- The belly shell under a survey drone's battery bay. The aircraft lands on it, on grass.
- Datum: x aft from the spinner's tip, z up from the thrust line.
- Outer face: a rounded box. Half width and bottom are 99 and -191 at x 380, 103 and -200 at x 524, 104 and -202 at x 700.
- Upper edge: meets the side shells at z -131 (x 385), falling to -138 (x 500) and level from there.
- Rear edge: x 650, against a removable cover.
- Front edge: meets the nose cowl near x 380. The cowl, 1.2 mm thick, comes off for service; two of its four M4 screws enter this shell, at x 368, y ±65, z -181.
- Bonded neighbours inside: a frame at x 610 and a seam strip along each side, both 1.48 mm below the outer face.
- Landing load: foam keels press on it at y ±12 to ±32, x 400 to 560. A separate skid covers the outside.
- 40 a year.

The cowl's screws decide how this shell is made. They need threads that reach forward under the cowl, which a formed sheet can't give. Printed in nylon powder, the shell and its two tabs are one piece, and at under 300 mm long it needs no joint.

The wall is 1.38 mm. That leaves a 0.1 mm glue line to the frame and the seam strips, which lie 1.48 mm deep. On landing the skid pushes from below and the foam resists from above, so the wall under the keels is mainly squeezed.

Each tab runs forward from inside the shell, 14 mm wide, and steps inward to pass under the 1.2 mm cowl. It ends in a pad 16 mm square and an 11 mm boss, with a 5.6 mm hole for a heat-set M4 insert, so the cowl can come off often without wearing a plastic thread. The usual M4 insert wants that size, and a 5 mm hole would be 0.6 mm too small for it. This leaves 2.7 mm of boss around the hole. The outside is painted white.

The part in CadQuery (millimetres):

```python
"""Front guard."""

import math
import cadquery as cq

SKIN_BOND = 0.18
HULL = (
    (50, 26, -19, 27, 2, 2), (66, 33, -34, 33, 2, 2), (120, 54, -84, 52, 2.6, 2.3), (175, 70, -123, 67, 3.3, 2.7),
    (230, 82, -151, 77, 4, 3), (303, 93, -176, 84, 4.8, 3.4), (380, 99, -191, 87, 5.4, 3.8), (524, 103, -200, 89, 6, 4.3),
    (700, 104, -202, 90, 6, 4.5), (1040, 104, -202, 90, 6, 4.5), (1150, 102, -197, 90, 6, 4.1), (1222, 99, -186, 90, 6, 3.7),
    (1300, 94, -167, 90, 5.8, 3.4), (1456, 80, -121, 90, 5, 2.9), (1700, 52, -46, 87, 3.6, 2.4), (1970, 21, 39, 77, 2.2, 2.1))
CROWN = 1.5  # degrees by which the hull's top falls to each side; the belly is not affected
SHELL = 1.2
LINING = SHELL + SKIN_BOND  # this shell's wall, and the depth of the tabs' pads under the outer face
BAY = (650, 1054)  # payload cover
BELLY_Z = -138
BELLY_EDGE = ((385, -131), (500, BELLY_Z, 1500))
X = cq.Vector(1, 0, 0)


def sin(a):
    return math.sin(math.radians(a))


def cos(a):
    return math.cos(math.radians(a))


def tan(a):
    return math.tan(math.radians(a))


def row_at(x):
    """The row at x, on curves that pass through all rows and never overshoot them."""
    rows = HULL
    k = min(max(sum(r[0] <= x for r in rows) - 1, 0), len(rows) - 2)
    rates = [[(v - u) / (b[0] - a[0]) for u, v in zip(a, b)] for a, b in zip(rows, rows[1:])]
    slopes = [rates[0], *([2 * p * q / (p + q) if p * q > 0 else 0 for p, q in zip(a, b)] for a, b in zip(rates, rates[1:])), rates[-1]]
    h = rows[k + 1][0] - rows[k][0]
    t = (x - rows[k][0]) / h
    return [(1 + 2 * t) * (1 - t) ** 2 * a + t * (1 - t) ** 2 * h * p + t * t * (3 - 2 * t) * b + t * t * (t - 1) * h * q
            for a, b, p, q in zip(rows[k], rows[k + 1], slopes[k], slopes[k + 1])]


def hull_point(x, angle):
    """On the outer face; angle runs from the right side (0) over the top (90)."""
    _, half, z0, z1, above, below = row_at(x)
    n = above if sin(angle) > 0 else below
    r = (abs(cos(angle)) ** n + abs(sin(angle)) ** n) ** (-1 / n)
    y, rise = half * r * cos(angle), r * sin(angle)
    return cq.Vector(x, y, (z0 + z1) / 2 + ((z1 - z0) / 2 - abs(y) * tan(CROWN) * (rise > 0)) * rise)


def hull_normal(x, angle):
    around = hull_point(x, angle + 0.1) - hull_point(x, angle - 0.1)
    return around.cross(hull_point(x + 0.5, angle) - hull_point(x - 0.5, angle)).normalized()


def on_hull(x, angle):
    """A plane on the outer face: Z outward, X aft."""
    n = hull_normal(x, angle)
    return cq.Plane(hull_point(x, angle), X - n * n.x, n)


def hull_ring(x, depth, count=48):
    points = []
    for angle in (360 * (k - 1) / count for k in range(count)):
        n = hull_normal(x, angle)
        points.append(hull_point(x, angle) - cq.Vector(0, n.y, n.z) * (depth / (1 - n.x ** 2)))
    edge = cq.Edge.makeSpline(points, periodic=True, parameters=list(range(count + 1)))
    return cq.Wire.assembleEdges([edge])


def hull(x0, x1, depth=0):
    """The solid body between two stations, that deep under the outer face."""
    steps = max(round((x1 - x0) / 45), 4)
    rings = [hull_ring(x0 + (x1 - x0) * k / steps, depth) for k in range(steps + 1)]
    return cq.Workplane(obj=cq.Solid.makeLoft(rings))


def below_belly_edge():
    (x0, z0), (x1, z1, r) = BELLY_EDGE
    bend = math.degrees(math.atan2(z0 - z1, x1 - x0))
    t = r * tan(bend / 2)  # from the corner to each end of its arc
    return (
        cq.Workplane("XZ")
        .moveTo(372, -220)
        .lineTo(x0, z0)
        .lineTo(x1 - t * cos(bend), z1 + t * sin(bend))
        .tangentArcPoint((x1 + t, z1), relative=False)
        .lineTo(BAY[0] + 20, BELLY_Z)
        .lineTo(BAY[0] + 20, -220)
        .close()
        .extrude(200, both=True)
    )


COWL_SCREW = on_hull(368, -55)

# tabs under the cowl
tab = (
    cq.Workplane(COWL_SCREW)
    .rect(16, 16)
    .extrude(-4.5)
    .intersect(hull(340, 420, LINING))
)
arm = (
    cq.Workplane(COWL_SCREW)
    .transformed(rotate=(90, 0, 0))
    .polyline([(6, -2.4), (17, -2.4), (17, -1.4), (34, -1.6), (34, -4), (6, -4)])
    .close()
    .extrude(7, both=True)
)
boss = cq.Workplane(COWL_SCREW).workplane(offset=-10).circle(11 / 2).extrude(7)
bore = cq.Workplane(COWL_SCREW).circle(5.6 / 2).extrude(-11)  # for a heat-set M4 insert
tab = tab.union(arm).union(boss).cut(bore)

guard = (
    hull(360, BAY[0])
    .cut(hull(360, BAY[0], LINING))
    .intersect(below_belly_edge())
    .union(tab)
    .union(tab.mirror("XZ"))
)

result = guard
```
